Each of a quadcopter's four arms (80,000 a year) holds a motor, shaft down, 107.5 mm from the centre line, on four M2 screws on a 12 mm circle with the mounting face 74 mm above the floor; it lifts 2.7 N and turns at 10,200 to 14,500 rpm. The arm drops from above into a window in the body, 38.2 mm wide at its sill at 70.1 mm and open at the top at 92.5 mm, in a 1.6 mm wall that leans out 4° and stands 35.6 mm from the centre line at 68.5 mm; inside, two 4.4 mm bosses, 32.4 mm out and ±11 mm aside, end at 88 mm and take 2 mm screws. Three 1.2 mm motor leads and some cooling air pass through, a metal strip closes the underside on 1.6 mm screws at 52 and 84 mm, and a propeller guard with a 24.5 mm disc sits above the motor at 88 mm on one 2 mm screw, outdoors. The guard's spigot reaches 1.7 mm below its disc and tapers from 21.5 mm there to 21.3 mm at its end, with a 1.5 mm notch on the side away from the body, and its middle rests at 86.8 mm. The motor's mounting face has a 7 mm bore, free for the first 1 mm.

Stiffness for its weight matters most beside a motor at 170 turns a second, so I choose PA6-GF30 and a deep channel, open below for the leads.

At the slender root the moment is 2.7 N x 63.5 mm = 171 N mm. The two side walls are 1.2 mm thick at their lower edge and up to 2 mm above it. Counted as 1.2 x 10 mm, and without the roof, they give 40 mm³, so the stress is at most about 4.3 MPa. A keel rib with two bosses ties the closing strip to the roof and keeps the leads to one side.

A 24.5 mm pod roofs the motor. Its 1.6 mm floor takes the motor's screws from inside, and its central post the guard's.

The root flares to fill the window. Flanges lap behind the window's jambs, and two saddles sit over the bosses, so the screws only hold the arm down. A 10 mm wide way through the root passes leads and air. All of it draws vertically. If the panel in the window leaned out 4° to its top, it would overhang the arm's roof by 0.1 mm and lock the upper mould half. So from 90.7 mm up, just under the roof, its outer face leans back 0.6°, and its top edge lies 0.14 mm behind the wall's face. The keel's two bosses run up to 85.6 mm, into the roof: at 85.3 mm the one at 52 mm would stop up to 0.17 mm short of the rising roof on its inward side, and leave a slit that no vertical draw can form.

The model, in CadQuery:

```python
"""Arm."""

from math import cos, radians, sin, sqrt, tan
import cadquery as cq

MOTOR_AT = 76  # each motor's distance from both centre planes
POD_X = MOTOR_AT * sqrt(2)
DRAFT = 0.6
PLAY = 0.15
SMALL, LARGE = 1.6, 2  # thread-forming screws
PILOT = {SMALL: 1.3, LARGE: 1.6}
CLEAR = {SMALL: 1.9, LARGE: 2.4}
BOSS = {SMALL: 3.6, LARGE: 4.4}
WAIST_LOW, WAIST_TOP = 68.5, 92.5
WAIST_DIAG = 35.6
WAIST_LEAN = 4
WAIST_WALL = 1.6
FLOOR_TOP = WAIST_LOW + WAIST_WALL
WINDOW_HALF = 19.1  # at the sill
POST_CORE = 2.2
RIB = 1
ARM_PLAN, ARM_FLARE = [(100, 4.2), (44, 7.1), (37.2, 18.6)], 21  # half widths on its top
ARM_TOP, ARM_TOP_BEND = [(50.5, 86), (35, 91.8)], 50
ARM_FOOT = FLOOR_TOP + 0.1
ARM_UNDER, ARM_UNDER_BEND = [(100, 76.7), (42.5, 75.3), (35.9, ARM_FOOT)], 12
ARM_LEAN, ARM_EDGE = 2, 0.7
ARM_CREASE, ARM_SWELL = 81.3, (1.2, 0.4)  # a crease along each flank, which stands so far out at the pod and at the flare
ARM_SIDE, ARM_ROOF, ROOT_WALL = 1.8, 1.4, 2.2
WIRE_WAY, WIRE_WAY_TOP, POD_NOTCH, POD_NOTCH_TOP = 10, 80.9, 4.3, 83
LUG_X, LUG_Y, LUG_SIZE, LUG_SEAT, LUG_WEB = 32.4, 11, (4, 7), 88, 1.6  # saddles on the two bosses inside the body
FLANGE_FROM, FLANGE_TO, FLANGE_TOP = 17, 20.4, 91.5  # laps behind the window's jambs
PANEL_TURN = 90.7  # just under the roof; above it the panel's outer face leans back, to free the upper mould half
COVER_SCREWS = (52, 84)
COVER_RIB = 0.8
POD_D, POD_LOW, POD_TOP, POD_DRAFT = 24.5, 70.5, 88, 0.8
POD_BORE, POD_FLOOR, POD_POST_TOP = 21.7, 1.6, 86.8
KEY = 1.2  # clocks the guard on the pod
MOTOR_Z = 74
MOTOR_SCREW_CIRCLE = 12
BEARING = (7, 3)


def slope(angle):
    return tan(radians(angle))


def rounded(width, length, corner):
    return cq.Sketch().rect(width, length).vertices().fillet(corner).reset()


def bent(points):
    """A flat figure through (x, y) corners and (x, y, radius) bends."""
    outline = cq.Sketch().polygon([p[:2] for p in [*points, points[0]]])
    for x, y, radius in (p for p in points if len(p) == 3):
        outline = outline.vertices(cq.selectors.NearestToPointSelector((x, y, 0))).fillet(radius).reset()
    return outline


def lofted(*rows):
    """A solid with straight flanks through (z, outline) rows."""
    return cq.Workplane("XY").placeSketch(*[outline.moved(cq.Location((0, 0, z))) for z, outline in rows]).loft(ruled=True)


def across(outline, half=60):
    """An (x, z) outline drawn out to both sides of the XZ plane."""
    return cq.Workplane("XZ", origin=(0, half, 0)).placeSketch(outline).extrude(2 * half)


def pin(d, foot, tip, angle=DRAFT):
    """A drafted round boss or core pin about the z axis: d across at z = tip, thicker toward z = foot."""
    big = d / 2 + abs(tip - foot) * slope(angle)
    low, high = (big, d / 2) if tip > foot else (d / 2, big)
    return cq.Workplane(obj=cq.Solid.makeCone(low, high, abs(tip - foot), cq.Vector(0, 0, min(foot, tip))))


def rod(d, low, high):
    return cq.Workplane("XY", origin=(0, 0, low)).circle(d / 2).extrude(high - low)


def blade(width, length, foot, tip, angle=DRAFT, corner=0.3):
    """A drafted rib or slot about the z axis: width by length at z = tip, larger toward z = foot."""
    more = abs(tip - foot) * slope(angle)
    return lofted(*sorted([(foot, rounded(width + 2 * more, length + 2 * more, corner + more)), (tip, rounded(width, length, corner))], key=lambda row: row[0]))


def waist_face(half, z):
    """The leaning outside of a waist wall that lies toward +x, with its origin at height z."""
    lean = radians(WAIST_LEAN)
    return cq.Workplane(cq.Plane(origin=(half + (z - WAIST_LOW) * tan(lean), 0, z), xDir=(0, 1, 0), normal=(cos(lean), 0, -sin(lean))))


def beyond(face, offset=0.0):
    """All that lies outside a workplane, or outside its offset."""
    return face.workplane(offset=offset).rect(200, 200).extrude(150)


def arm_plan(inset=0.0, swell=0.0):
    """The arm from above, flaring toward its root; swell is 1 at the crease."""
    (x0, y0), (x1, y1), (x2, y2) = ARM_PLAN
    half = [(x0 + 2, y0 - inset - 0.1 + swell * ARM_SWELL[0]), (x1 - 0.55 * inset, y1 - inset + swell * ARM_SWELL[1], ARM_FLARE + inset), (x2 - 0.55 * inset, y2 - inset), (LUG_X - 2, y2 - inset)]
    return bent(half + [(x, -y, *r) for x, y, *r in reversed(half)])


def arm_top(drop=0.0, end=ARM_PLAN[0][0] + 4):
    """All that lies under the arm's top line, from the side."""
    (x0, z0), (x1, z1) = ARM_TOP
    return bent([(end, z0 - drop), (x0, z0 - drop, ARM_TOP_BEND), (x1, z1 - drop), (0, z1 - drop), (0, 40), (end, 40)])


def arm_edge(x):
    """Height of the arm's lower edge on its straight part."""
    (x0, z0), (x1, z1), _ = ARM_UNDER
    return z1 + (z0 - z1) * (x - x1) / (x0 - x1)


def arm_under(end=ARM_PLAN[0][0] + 5):
    """All that lies under the arm's lower edge, from the side."""
    _, (x1, z1), (x2, z2) = ARM_UNDER
    return bent([(end, arm_edge(end)), (x1, z1, ARM_UNDER_BEND), (x2, z2), (0, z2), (0, 39), (end, 39)])


ROOT_BACK = waist_face(WAIST_DIAG, WAIST_LOW).workplane(offset=-WAIST_WALL)
POD_FLOOR_TOP = MOTOR_Z + POD_FLOOR
POD_NOTCH_END = POD_X - 6.8


def pod_notch():
    """Lets the motor's wires through the pod's wall and floor."""
    return blade(8, POD_NOTCH, FLOOR_TOP - 1, POD_NOTCH_TOP, 3).translate((POD_NOTCH_END - 4, 0, 0))


def lug_block(y):
    """A lug before its saddle is cut."""
    block = blade(2 * LUG_SIZE[0], LUG_SIZE[1], ARM_FOOT, LUG_SEAT + LUG_WEB, 3, 1.2)
    return block.translate((LUG_X + LUG_SIZE[0] / 2, y, 0)).cut(beyond(ROOT_BACK, WAIST_WALL / 4))


def flange_section(z, side):
    """Lies on the back of the arm's root, and reaches behind the jamb."""
    origin = ROOT_BACK.plane.origin
    x, less = origin.x + (z - origin.z) * slope(WAIST_LEAN), (z - ARM_FOOT) * slope(DRAFT)
    inner, middle, outer = FLANGE_FROM + less, FLANGE_FROM + 1 - less, FLANGE_TO - less
    return bent([(u, side * v) for u, v in ((x - WAIST_WALL, inner), (x + 0.4, inner), (x + 0.4, middle), (x, middle), (x, outer), (x - WAIST_WALL, outer))])


def make_arm():
    low, high, crown = FLOOR_TOP - 1, WAIST_TOP + 2, ARM_TOP[0][1]
    beam = (
        lofted(*[(z, arm_plan((crown - z) * slope(ARM_LEAN), 1 - abs(z - ARM_CREASE) / (crown - ARM_CREASE))) for z in (low, ARM_CREASE, high)])
        .intersect(across(arm_top()))
        .intersect(beyond(ROOT_BACK, WAIST_WALL / 2))
        .edges()
        .filter(lambda e: e.Center().z > crown - 0.1 and ARM_PLAN[2][0] < e.Center().x < ARM_PLAN[0][0] and abs(e.Center().y) > 1)
        .fillet(ARM_EDGE)
        .cut(across(arm_under()))
    )

    channel = (
        lofted((low, arm_plan(ARM_SIDE - (crown - low) * slope(DRAFT))), (high, arm_plan(ARM_SIDE - (crown - high) * slope(DRAFT))))
        .intersect(across(arm_top(ARM_ROOF)))
        .intersect(beyond(ROOT_BACK, ROOT_WALL))
        .cut(pin(POD_D, high, low).translate((POD_X, 0, 0)))
    )

    # fills the window in the waist
    turn = cq.Workplane(cq.Plane(origin=waist_face(WAIST_DIAG, PANEL_TURN).plane.origin, xDir=(0, 1, 0), normal=(cos(radians(DRAFT)), 0, sin(radians(DRAFT)))))
    panel = (
        blade(8, 2 * (WINDOW_HALF - PLAY), WAIST_TOP, ARM_FOOT)
        .translate((WAIST_DIAG, 0, 0))
        .intersect(beyond(ROOT_BACK))
        .cut(beyond(ROOT_BACK, WAIST_WALL))
        .cut(beyond(turn))
    )

    # two bosses and the rib between them tie the cover to the roof; the wires lie beside it
    keel = blade(COVER_SCREWS[1] - COVER_SCREWS[0], COVER_RIB, crown - 0.7, MOTOR_Z).translate((sum(COVER_SCREWS) / 2, 0, 0))
    for x in COVER_SCREWS:
        keel = keel.union(pin(BOSS[SMALL] - 0.3, crown - 0.4, MOTOR_Z).translate((x, 0, 0)))  # ends inside the roof, also where that rises toward the root
        keel = keel.cut(rod(PILOT[SMALL], MOTOR_Z, crown - ARM_ROOF - 0.5).translate((x, 0, 0)))
    keel = keel.cut(across(arm_under()))

    motor_screws = cq.Workplane("XY", origin=(0, 0, MOTOR_Z)).polarArray(MOTOR_SCREW_CIRCLE / 2, 45, 360, 4).circle(CLEAR[LARGE] / 2).extrude(POD_FLOOR)
    arm = (
        beam.union(panel)
        .translate((-POD_X, 0, 0))  # the pod is made about the z axis
        .union(pin(POD_D - 2 * (ARM_CREASE - POD_LOW) * slope(POD_DRAFT), ARM_CREASE, POD_LOW, POD_DRAFT))
        .union(pin(POD_D - 2 * (POD_TOP - ARM_CREASE) * slope(POD_DRAFT), ARM_CREASE, POD_TOP, POD_DRAFT))
        .cut(pin(POD_BORE - 0.3, POD_TOP, POD_FLOOR_TOP, 0.7))
        .cut(pin(POD_BORE - 0.3, POD_LOW, MOTOR_Z, 1.5))
        .union(pin(BOSS[LARGE], POD_FLOOR_TOP, POD_POST_TOP))
        .union(pin(BEARING[0] - 0.3, MOTOR_Z, MOTOR_Z - 0.7, 6))  # pilot for the motor
        .union(blade(RIB, POD_BORE + 0.6, POD_FLOOR_TOP, POD_TOP - 4))
        .union(blade(2, KEY, POD_FLOOR_TOP, POD_TOP - 0.3).translate((POD_BORE / 2 - 0.4, 0, 0)))
        .cut(pin(POST_CORE + 0.2, MOTOR_Z - 0.7, POD_POST_TOP - 6.5))
        .cut(rod(PILOT[LARGE], POD_POST_TOP - 5.6, POD_POST_TOP))
        .cut(motor_screws)
        .translate((POD_X, 0, 0))
        .cut(channel)
        .union(keel)
    )
    for side in (-1, 1):
        arm = arm.union(lug_block(side * LUG_Y)).union(lofted(*[(z, flange_section(z, side)) for z in (ARM_FOOT, FLANGE_TOP)]))
    for y in (LUG_Y, -LUG_Y):
        arm = (
            arm.cut(blade(LUG_SIZE[0], LUG_SIZE[1] + 3, FLOOR_TOP, LUG_SEAT).translate((LUG_X - LUG_SIZE[0] / 2, y, 0)))
            .cut(pin(BOSS[LARGE] + 0.2, FLOOR_TOP, LUG_SEAT).translate((LUG_X, y, 0)))
            .cut(rod(CLEAR[LARGE], LUG_SEAT, LUG_SEAT + LUG_WEB).translate((LUG_X, y, 0)))
        )
    arm = arm.cut(blade(8, WIRE_WAY, low, WIRE_WAY_TOP).translate((WAIST_DIAG, 0, 0)))  # way through the root for the wires and the cooling air
    return arm.cut(pod_notch())


result = make_arm()
```
